A carton gripper presses cartons against this fixed face with 630 N, about 1.9 million times a year. It hangs on an angle bar, 440 mm wide and 76 mm high, whose top edge is the datum; there is room for M8 screws through the bar. Opposite paddles press from 152 to 359 mm below the datum. Cartons are at least 420 mm long and 150 high, and their undersides lie level with the jaws' tips. Four 50 mm suction cups on M20 holders must touch the carton before the face does; their lips stand 19 mm in front of the sheet that holds them. Two vacuum ejectors, each with four M3 screws at 50 × 36 mm, go on the back. Ribs will be welded along both side edges. 100 yearly.

Cups on a flat sheet would hold the carton 19 mm away from it, and the squeeze would rest on rubber lips alone. So I sink them into a pocket across the whole width, 14 mm deep. The lips then stand 5 mm proud: they seal first, and then the carton lies on the sheet.

The pocket takes four 45° bends in 3.04 mm S355, which a press brake makes without special tools. The bends also stiffen the sheet from side to side. Its floor is 92 mm high, and the cups sit 294 mm below the datum, where even a 150 mm carton covers them. At ±53 and ±160 mm they span 370 mm, within the shortest carton.

The plate is 456 × 361 mm. Eight M8 screws in two rows hold it to the bar, so the rows can take the bending as a couple. The ejectors are screwed into threads in the sheet above the pocket, close to their cups.

The model, in build123d:

```python
"""Clamp plate. z points up and x toward the paddles; the datum, the bar's top edge, lies at z = -104."""

from build123d import *

PITCH = {3: 0.5, 4: 0.7, 5: 0.8, 6: 1, 8: 1.25, 10: 1.5, 12: 1.75, 16: 2}
TAP_DRILL = {3: 2.5, 4: 3.3, 5: 4.2, 6: 5, 8: 6.8, 10: 8.5, 12: 10.2, 16: 14}
CLEAR = {3: 3.4, 4: 4.5, 5: 5.5, 6: 6.6, 8: 9, 10: 11, 12: 13.5, 16: 17.5}
BRUSH_BREAK = 0.25
SHEET = 3.04
SHEET_BEND = 3.2
CUT = Mode.SUBTRACT


def grid(xs, ys):
    return [(x, y) for x in xs for y in ys]


def pair(apart, middle=0):
    return middle - apart / 2, middle + apart / 2


PLATE_X, PLATE_WIDTH, PLATE_TOP, PLATE_UNDER, PLATE_STEP, PLATE_POCKET = -217, 456, -107, -468, 14, (-342, -448)
PLATE_SCREWS = grid((-204, -103, 103, 204), (-130, -165))
CUPS, CUP_HOLE = grid((-160, -53, 53, 160), (-398,)), 20.5
EJECTORS, EJECTOR_SCREWS = grid(pair(208), (-230,)), grid(pair(50), pair(36))


def under(points, z):
    """Places on a face that looks along -z."""
    return [Pos(x, y, z) * Rot(180, 0, 0) for x, y in points]


def frame(origin, x_dir, z_dir):
    return Location(Plane(origin, x_dir, z_dir))


def disc(diameter, z0, z1, mode=Mode.ADD):
    with Locations((0, 0, (z0 + z1) / 2)):
        Cylinder(diameter / 2, abs(z1 - z0), mode=mode)


def bore(diameter, z0, z1):
    disc(diameter, z0, z1, CUT)


def drilled(places, diameter, depth):
    with Locations(*places):
        bore(diameter, -depth, 0)


def tapped(places, thread, depth, through=False):
    """Threads at their major diameter; blind ones are drilled three pitches deeper."""
    core, floor = TAP_DRILL[thread] / 2, -depth - 3 * PITCH[thread]
    bottom = [(0, -depth, 0)] if through else [(0, floor, 0), (core, floor, 0), (core, -depth, 0)]
    with Locations(*places):
        add(spun([*bottom, (thread / 2, -depth, 0), (thread / 2, 0, 0), (0, 0, 0)]), mode=CUT)


def outline(corners):
    """A sketch through corners (x, y, radius)."""
    with BuildSketch() as sketch:
        with BuildLine():
            Polyline(*[corner[:2] for corner in corners], close=True)
        make_face()
        for x, y, radius in corners:
            if radius:
                fillet(sketch.vertices().sort_by_distance((x, y, 0))[0], radius)
    return sketch.sketch


def slab(sketch, z0, z1, edge=0):
    with BuildPart() as part:
        extrude(Pos(0, 0, z0) * sketch, z1 - z0, dir=(0, 0, 1))
        if edge:
            fillet(part.edges().group_by(Axis.Z)[0] + part.edges().group_by(Axis.Z)[-1], edge)
    return part.part


def spun(corners):
    """A round body from its half section (radius, z, corner radius)."""
    with BuildPart() as part:
        revolve(Plane.XZ * outline(corners), Axis.Z)
    return part.part


def cut_plate(sketch, thickness, edge=BRUSH_BREAK):
    """A flat piece, with both edges of its outline broken."""
    with BuildPart() as plate:
        extrude(sketch, thickness, dir=(0, 0, 1))
        chamfer([side for face in plate.faces().filter_by(Plane.XY) for side in face.outer_wire().edges()], edge)
    return plate.part


def folded(path, thickness, width, radius, edge=0):
    """Bent sheet, centred on z: one face follows the path, and the metal lies to its left. Its cut edges are broken by "edge"."""
    points = [Vector(p) for p in path]
    ways = [(b - a).normalized() for a, b in zip(points, points[1:])]
    face, back = [], []
    for point, before, after in zip(points, ways[:1] + ways, ways + ways[-1:]):
        turn = round(before.cross(after).Z, 6)
        other = point + Vector(0, 0, 1).cross(before + after) * (thickness / (1 + before.dot(after)))
        face.append((point.X, point.Y, turn and radius + thickness * (turn > 0)))
        back.append((other.X, other.Y, turn and radius + thickness * (turn < 0)))
    with BuildSketch() as profile:
        add(outline(face + back[::-1]))
        if edge:
            chamfer([profile.vertices().sort_by_distance((x, y, 0))[0] for x, y, _ in (face[0], back[0], face[-1], back[-1])], edge)
    return Pos(0, 0, -width / 2) * cut_plate(profile.sketch, width, edge) if edge else slab(profile.sketch, -width / 2, width / 2)


ACROSS = frame((0, 0, 0), (0, 1, 0), (1, 0, 0))  # a jaw's face: x across the gripper, y up, z toward the paddles
PLATE_PATH = [(PLATE_X, PLATE_TOP), (PLATE_X, PLATE_POCKET[0] + PLATE_STEP), (PLATE_X - PLATE_STEP, PLATE_POCKET[0]),
              (PLATE_X - PLATE_STEP, PLATE_POCKET[1] + PLATE_STEP), (PLATE_X, PLATE_POCKET[1]), (PLATE_X, PLATE_UNDER)]
edge = BRUSH_BREAK

with BuildPart() as plate:
    add(Plane.XZ * folded(PLATE_PATH, SHEET, PLATE_WIDTH, SHEET_BEND, edge))
    with Locations(ACROSS):
        drilled(under(PLATE_SCREWS, PLATE_X), CLEAR[8], SHEET)
        drilled(under(CUPS, PLATE_X - PLATE_STEP), CUP_HOLE, SHEET)
        tapped([Pos(e) * p for e in EJECTORS for p in under(EJECTOR_SCREWS, PLATE_X)], 3, SHEET, through=True)

result = plate.part
```
